This piece closes the foot of a sliding ladder tube and guides it in the tube outside. Take the sliding tube's end face as zero, up positive.

The sliding tube is 65 mm outside and 62.6 mm in the bore. A flat 2.5 mm deep is pressed into one side from the foot up, and there are 8 mm holes at 12 mm, a quarter turn to either side of the flat. The outer tube's bore is 66.6 mm, with a ring standing 0.6 mm inward that must catch your piece if the tube is pulled too far. A rubber cup hangs below; its 7 mm stud snaps through a 2 mm floor. Another cup comes down to 19.5 mm inside the tube.

It must hold air pressure below the tube and take up to about 1,400 N sideways, sliding dry in dust and damp. It goes in from below, after the tubes are nested. 120,000 a year.

It slides on anodised aluminium without grease, so I choose acetal, injection moulded.

The rim is 65.94 mm across and 3.5 mm high. That leaves 0.33 mm of play a side in the outer bore, and 0.27 mm of overlap at the ring. Its flat follows the tube's. The floor is closed except for the stud's 7 mm hole.

An 18 mm skirt with 1.8 mm walls presses into the sliding tube, 0.03 mm tight a side, and ends 1.5 mm short of the next cup. Two arms, freed by 2 mm slits, carry round barbs that snap into the tube's holes, so it fits from below without tools inside. The barbs are 7.3 mm across to bear on the hole's round edge, and stand out 0.7 mm, so they stay within the 1.2 mm wall.

The rim's top falls 0.15 mm outward to free the mould's two jaws.

CAD program (CadQuery, mm):

```python
"""Plug 1. Its skirt is pressed into the tube's sized foot; its rim runs in the tube below."""

import math
import cadquery as cq

DRAFT = 0.6
TIGHT = 0.03  # of a press fit, a side
BASE_D, TUBE_STEP = 69, 4
TUBE_WALL = 1.2
FLAT_DEPTH = 2.5
PLUG_PLAY, PLUG_RIM, PLUG_FLOOR, PLUG_SKIRT, PLUG_WALL = 0.33, 3.5, 2, 18, 1.8
PLUG_BARB_Z, PLUG_BARB_D, PLUG_ARM_W, PLUG_SLIT, PLUG_SEAT = 12, 7.3, 10.5, 2, 4
PLUG_FALL = 0.15  # the rim's top falls outward, as draft for the mould's jaws
STUD_D = 7
BARB = 0.7


def tube_r(k):
    return (BASE_D - k * TUBE_STEP) / 2


def slope(height):
    return abs(height) * math.tan(math.radians(DRAFT))


def block(*profile):
    """A block with the given profile in XZ, as wide as the base."""
    return cq.Workplane("XZ").polyline(profile).close().extrude(BASE_D / 2, both=True)


def turned(*profile):
    return cq.Workplane("XZ").polyline(profile).close().revolve(360, (0, 0, 0), (0, 1, 0))


def plug_room(k):
    """The plug's hollow, and the slits that make the barbs' arms."""
    r, floor = tube_r(k) - TUBE_WALL - PLUG_WALL, PLUG_FLOOR - PLUG_RIM
    fall = slope(PLUG_SKIRT - floor)
    flat = r - FLAT_DEPTH
    room = turned((0, floor), (r, floor), (r + fall, PLUG_SKIRT), (0, PLUG_SKIRT)).cut(
        block((flat, floor), (BASE_D, floor), (BASE_D, PLUG_SKIRT), (flat + fall, PLUG_SKIRT))
    )
    half = PLUG_SLIT / 2
    top = half + slope(PLUG_SKIRT - PLUG_SEAT)
    slit = block((-half, PLUG_SEAT), (half, PLUG_SEAT), (top, PLUG_SKIRT), (-top, PLUG_SKIRT))
    x = (PLUG_ARM_W + PLUG_SLIT) / 2
    return room.union(slit.translate((-x, 0, 0))).union(slit.translate((x, 0, 0)))


def plug_barbs(k):
    """Round, so that they bear on the whole edge of their holes; their arms cover the holes."""
    bore, z, half = tube_r(k) - TUBE_WALL, PLUG_BARB_Z, PLUG_BARB_D / 2
    ring = turned(
        (bore - 1, z - half - 1),
        (bore + BARB, z - half - 1),
        (bore + BARB, z),
        (bore - 0.6, z + half + 0.3),
        (bore - 1, z + half + 0.3),
    )
    return ring.intersect(cq.Workplane("XZ").center(0, z).circle(half).extrude(BASE_D, both=True))


k = 1

rim, skirt = tube_r(k - 1) - TUBE_WALL - PLUG_PLAY, tube_r(k) - TUBE_WALL + TIGHT
rim_flat = tube_r(k) - FLAT_DEPTH

result = (
    turned(
        (STUD_D / 2, -PLUG_RIM),
        (rim - 0.5, -PLUG_RIM),
        (rim, 0.5 - PLUG_RIM),
        (rim, -PLUG_FALL),
        (skirt, 0),
        (skirt, PLUG_SKIRT - 1),
        (skirt - 0.5, PLUG_SKIRT),
        (STUD_D / 2, PLUG_SKIRT),
    )
    .cut(block((rim_flat, 0), (BASE_D, 0), (BASE_D, -PLUG_RIM), (rim_flat - slope(PLUG_RIM), -PLUG_RIM)))
    .cut(plug_room(k))
    .cut(
        cq.Workplane("XY")
        .box(BASE_D, BASE_D, PLUG_SKIRT, centered=(False, True, False))
        .translate((skirt - FLAT_DEPTH, 0, 0))
    )
    .union(plug_barbs(k))
)
```
